Behind a spindle motor's rear bearing is a small wiring space. A cover must keep loose wire ends and dirt from there out of the bearing.

- It lies on the rear face of a steel bearing seat, 51.8 mm across.
- M3 threads in that face, on a 39 mm circle: at 0°, 120° and 240° for fixing, and at 60° for an earth screw that also passes through the cover.
- Three motor leads leave the face through a 5 mm hole at 180°, 20.5 mm from the axis. They are soldered at their far end, and the cover must come off without cutting them.
- A 20 mm bolt head spins in the middle, 1 mm below the face.
- The surrounding cap has a 50 mm bore.
- 5,000 a year.

Nothing loads this cover, so it is a flat disc of 1.5 mm DC01. Laser cutting makes every edge and hole in one pass and needs no press tool at 5,000 a year. Tumbling takes off the burrs, and zinc plating protects the steel.

The disc is 48 mm across, which leaves 1 mm a side in the cap. It has no hole in the middle, since the bolt head stays below the face.

The leads pass through a 6 mm slot that runs out to the edge. Silicone shuts the slot; once that is cut, the lid slides off sideways around them. Four 3.4 mm holes take the three fixing screws and the earth screw.

The part in OpenSCAD (millimetres):

```openscad
// Bearing lid.

$fn = 192;

M3_CLEAR = 3.4;
LID_D = 48;
LID_T = 1.5;
LID_CIRCLE = 39;
LID_ANGLES = [0, 120, 240];
LEAD_D = 5;
LEAD_R = 20.5;
EARTH_ANGLE = 60;

module ring_of(circle_d, angles) {
    for (a = angles)
        rotate(a) translate([circle_d / 2, 0]) children();
}

module lead_slot() {
    hull()
        for (x = [-LID_D / 2, -LEAD_R])
            translate([x, 0]) circle(d = LEAD_D + 1);
}

module lid() {
    linear_extrude(LID_T)
        difference() {
            circle(d = LID_D);
            lead_slot();
            ring_of(LID_CIRCLE, concat(LID_ANGLES, [EARTH_ANGLE]))
                circle(d = M3_CLEAR);
        }
}

lid();
```
